Wire wound straight over the end of a steel stator tooth would cut through its enamel. We need a piece for each end of each of twelve teeth, 120,000 a year, that guides the coil and keeps it in shape.

Take z = 0 at the end of the steel pack and x as the radius from the motor's axis, along the tooth. The tooth is 5.5 mm wide, from x = 24.4 to 33. Slot paper 0.2 mm thick lines its sides over that length, keeps the wire off the steel there and stands out 2.3 mm past the pack. A 1.5 mm hole in the yoke at x = 34.2 is free for you. The coil is 0.85 mm wire, 3 mm deep at the inner end and 4.8 mm at the outer.

Neighbouring teeth are 30° apart. The rotor turns in a bore that ends at x = 23. At the front a 60 mm bearing boss comes within 8.5 mm of the pack. At the rear a circuit board, 46 mm inside and 70 outside, must rest 8.5 mm from the pack. The winding may reach 155 °C and is soaked in resin.

At 155 °C a common nylon would soften under the wire's pull. PPS with 40% glass stays stiff, and at this number it is moulded.

A saddle 3 mm high and as wide as the tooth carries the wire, its top edges rounded to 0.7 mm. Two cheeks hold the coil. At the outer end the wire reaches 3 + 4.8 = 7.8 mm, so that cheek is 8.5 mm high, which is also where the board rests. At the inner end it reaches 6 mm. There the cheek is 7.5 mm and stays 1 mm clear of the bearing boss, so one moulding serves both ends of the motor.

The inner cheek is 11.4 mm wide and the outer 16.8, so neighbours do not touch. The inner one starts at x = 23.2, outside the bore in which the rotor turns.

A 1.4 mm peg, 2.5 mm long, enters the yoke's hole and places the piece. With 0.1 mm of play it does not grip, so the winding fixture must press the piece onto the steel until the first turns hold it. The mould parts at the seat on the steel, and the cheeks have 1° of draft.

CAD program (build123d, mm):

```python
"""Tooth insulator."""

from build123d import *

TOOTH_W = 5.5
SHOE_X = 24.4
YOKE_X = 33
PEG_X = 34.2
PEG_D = 1.4
PEG_L = 2.5
SADDLE_T, SADDLE_R, CHEEK_H = 3, 0.7, 8.5
INNER_CHEEK_H = 7.5  # clears the bearing boss at the front; the circuit board at the rear lies on the outer cheeks

with BuildPart() as insulator:
    with BuildSketch(Plane.YZ.offset(SHOE_X - 0.5)) as saddle:
        Rectangle(TOOTH_W, SADDLE_T, align=(Align.CENTER, Align.MIN))
        fillet(saddle.vertices().group_by(Axis.Y)[-1], SADDLE_R)
    extrude(amount=YOKE_X - SHOE_X + 1)
    with BuildSketch():
        with Locations((SHOE_X, 0)):
            Rectangle(1.2, 11.4, align=(Align.MAX, Align.CENTER))
    extrude(amount=INNER_CHEEK_H, taper=1)
    with BuildSketch():
        with Locations((YOKE_X, 0)):
            Rectangle(1.3, 16.8, align=(Align.MIN, Align.CENTER))
    extrude(amount=CHEEK_H, taper=1)
    with BuildSketch():
        with Locations((PEG_X + 0.2, 0)):
            Rectangle(1.8, 4)
    extrude(amount=1.5, taper=1)
    with BuildSketch():
        with Locations((PEG_X, 0)):
            Circle(PEG_D / 2)
    extrude(amount=-PEG_L, taper=1)

result = insulator.part
```
